- The moulded front edge of a desk top, seen and touched every day.
- It is fixed to the front edge of a veneered plywood panel, 900 long and 22 thick, and is flush with it above and below.
- At both ends it meets a side moulding of the same profile, at a square corner.
- Under it, a flap swings on a hinge line 187 mm in front of the panel's edge and 294 mm below the panel's underside. The flap's tip sweeps a radius of 335 mm, and the moulding must stay outside that.
- It should overhang the top edge of the shut flap, which comes to about 10 mm in front of the panel's edge.
- Traditional look in red-brown polished wood; heated homes.
- 150 a year, with no special tooling.

Cutting a profile into plywood would show its layers, so the whole moulding is a mahogany strip glued to the panel, 22 high and standing out 23 mm.

The flap's sweep limits the overhang. A square lower corner would touch it at about 26 mm. At 23 mm, with that corner rounded to 6 mm, the nose stays about 4 mm clear, and still covers the shut flap's top edge by 13 mm.

The profile is a round nose 13 mm high under a step 9 mm high, which stands out 9 mm. All three roundings are 6 mm, so one standard cutter does them. The innermost curve ends 3 mm before the glue line, which leaves flat wood to sand flush with the veneer.

Both ends are mitred at 45°, so no end grain shows at the corners. The strip is 900 long at the panel and 946 at the nose.

The model, in OpenSCAD:

```openscad
// Top lipping front.

$fn = 96;

BOARD = 22;
NOSE_R = 6;
STILE_W = 42;
HALF = 450;
TOP_OVER = 23;
TOP_STEP = 9;
TOP_INSET = 14;

start = -HALF;
end = HALF;
eps = 0.01;

// points of a quarter round of the nose radius, counter-clockwise from angle a
function quarter(centre, a) = [
    for (i = [0 : $fn / 4])
        centre + NOSE_R * [cos(a + i * 360 / $fn), sin(a + i * 360 / $fn)]
];

// A round nose under a rounded step.
module top_section() {
    nose = BOARD - TOP_STEP;
    step = TOP_INSET - TOP_OVER;
    polygon(concat(
        [[0, 0], [0, BOARD]],
        quarter([step + NOSE_R, BOARD - NOSE_R], 90),
        [[step, nose]],
        quarter([-TOP_OVER + NOSE_R, nose - NOSE_R], 90),
        quarter([-TOP_OVER + NOSE_R, NOSE_R], 180)
    ));
}

// plan of the lipping, mitred at both ends
module plan() {
    translate([0, 0, -eps])
        linear_extrude(BOARD + 2 * eps)
            polygon([
                [start + eps, eps],
                [end - eps, eps],
                [end + TOP_OVER + eps, -TOP_OVER - eps],
                [start - TOP_OVER - eps, -TOP_OVER - eps]
            ]);
}

intersection() {
    translate([start - STILE_W, 0, 0])
        rotate([90, 0, 90])
            linear_extrude(end - start + 2 * STILE_W)
                top_section();
    plan();
}
```
